- A dark trim plate for the front of a driverless stacker's red ABS hood.
- Seat: a raised, convex face of 1,350 mm radius, curved across the truck only.
- The seat's outline, in mm from its middle line and up from the plate's lower edge: ±166 at −18, ±320 at 77, ±361 at 192. Its lower edge rises to −14 in the middle. Its top edge dips to 142 between ±90 and returns to 174 at ±127.
- The seat's rim is rounded over, which takes about 11 mm of its width all round.
- No holes may go through the hood here.
- It carries no load, but gets wiped and bumped.
- 60 a year, indoors.

With no holes allowed, the plate is bonded on, so it must lie on its seat without springing off. ABS, the hood's own plastic, expands with it.

The sheet is 5 mm thick, milled to its outline and then bent hot over a form. A laser would melt the edges of ABS and give off poisonous fumes. Cold, the sheet would follow the curve too, but it would keep pulling at the adhesive. The inside radius is 1,350.2 mm, which leaves 0.2 for the glue. The last 14 mm at each end stay straight; they leave the curve by only 0.07 mm, and the glue takes that up.

The outline follows the seat's, at least 14 mm inside it: 630 mm wide before bending, 158 high, with the same dip in the top edge. All of the plate then rests on the smooth part and none hangs over the rounded rim. Corners are rounded by 5 mm, so that a cleaning cloth does not catch. Left square, the front edges would still catch it, as they stand 5 mm proud of the hood: they are milled off by 0.5 mm at 45 degrees all round, while the sheet is still flat.

The part in FreeCAD (millimetres):

```python
"""Badge. The outline is drawn flat, from its middle line and lower edge; once bent, its -x end still lies level and the rest curves down from there."""

import math
import FreeCAD as App
import Part
from FreeCAD import Vector

EDGE_BREAK = 0.5  # chamfer of the front edges
BADGE_R = 1350
BADGE_T = 5
BADGE = [(160, 0), (295, 95), (315, 158), (133, 158), (95, 128)]


def sym(half):
    """A half outline and its mirror about the sketch's y axis."""
    return [*half, *[(-u, *rest) for u, *rest in reversed(half) if u]]


def shape_of(points):
    """A face from corners; the third number rounds that corner."""
    arcs = []
    for i, (x, y, r) in enumerate(points):
        corner = Vector(x, y, 0)
        before = (Vector(*points[i - 1][:2], 0) - corner).normalize()
        after = (Vector(*points[(i + 1) % len(points)][:2], 0) - corner).normalize()
        half = before.getAngle(after) / 2
        inward = (before + after).normalize()
        reach = r / math.tan(half)
        arcs.append((corner + before * reach, corner + inward * (r / math.sin(half) - r), corner + after * reach))
    edges = []
    for i, arc in enumerate(arcs):
        edges.append(Part.LineSegment(arcs[i - 1][2], arc[0]).toShape())
        edges.append(Part.Arc(*arc).toShape())
    return Part.Face(Part.Wire(edges))


TRIM_GAP = 0.2  # the adhesive
BADGE_HALF = BADGE[2][0] - 14
BADGE_SEAT = BADGE_R + TRIM_GAP

# the badge is rolled from x = -BADGE_HALF to BADGE_HALF, hollow side down
NEUTRAL = BADGE_SEAT + BADGE_T / 2
ANGLE = 2 * BADGE_HALF / NEUTRAL
AXIS = Vector(-BADGE_HALF, 0, -BADGE_SEAT)
ALONG = Vector(0, 1, 0)


def rays(wire, reach):
    """The flat wire curled about the axis and cast from there onto a plane at the distance reach."""
    def spot(p):
        turn = (p.x + BADGE_HALF) / NEUTRAL
        return AXIS + Vector(math.sin(turn), 0, math.cos(turn)) * (reach / math.cos(turn - ANGLE / 2)) + Vector(0, p.y, 0)

    edges = []
    for e in wire.OrderedEdges:
        first, last = e.ParameterRange
        points = [e.valueAt(first + (last - first) * k / 8) for k in range(9)]
        run = points[-1] - points[0]
        if isinstance(e.Curve, Part.Line) and min(abs(run.x), abs(run.y)) < 1e-6:
            edges.append(Part.LineSegment(spot(points[0]), spot(points[-1])).toShape())
        else:
            curve = Part.BSplineCurve()
            curve.interpolate(Points=[spot(p) for p in points], Parameters=[float(k) for k in range(9)])
            edges.append(curve.toShape())
    return Part.Wire(edges)


def front_edges(piece):
    """The rim of the front, told by its distance from the bend's axis; the lines along y, where the bend runs out into the straight ends, are left out."""
    rim = []
    for edge in piece.Edges:
        middle = sum(edge.ParameterRange) / 2
        p = edge.valueAt(middle)
        reach = math.hypot(p.x + BADGE_HALF, p.z + BADGE_SEAT)
        if reach > BADGE_SEAT + 0.9 * BADGE_T and abs(edge.tangentAt(middle).y) < 0.99:
            rim.append(edge)
    return rim


flat = shape_of([(u, v, 5) for u, v in sym(BADGE)])
strip = Part.makePlane(2 * BADGE_HALF, 260, Vector(-BADGE_HALF, -10, 0))

# the curved middle
zone = flat.common(strip).Faces[0]
section = Part.Face(Part.makePolygon([
    Vector(-BADGE_HALF, -1, 0),
    Vector(-BADGE_HALF, 159, 0),
    Vector(-BADGE_HALF, 159, BADGE_T),
    Vector(-BADGE_HALF, -1, BADGE_T),
    Vector(-BADGE_HALF, -1, 0),
]))
ring = section.revolve(AXIS, ALONG, math.degrees(ANGLE))
inner = rays(zone.OuterWire, BADGE_SEAT * math.cos(ANGLE / 2) - 1)
outer = rays(zone.OuterWire, BADGE_SEAT + BADGE_T + 1)
middle_part = ring.common(Part.makeLoft([inner, outer], True, True))

# the straight ends
level_end, far_end = [
    face.extrude(Vector(0, 0, BADGE_T))
    for face in sorted(flat.cut(strip).Faces, key=lambda face: face.CenterOfMass.x)
]
far_end.translate(Vector(-2 * BADGE_HALF, 0, 0))
far_end.rotate(AXIS, ALONG, math.degrees(ANGLE))

badge = middle_part.fuse([level_end, far_end]).Solids[0]
badge = badge.makeChamfer(EDGE_BREAK, front_edges(badge))  # so that no cloth or hand catches

result = badge
Part.show(result)
```
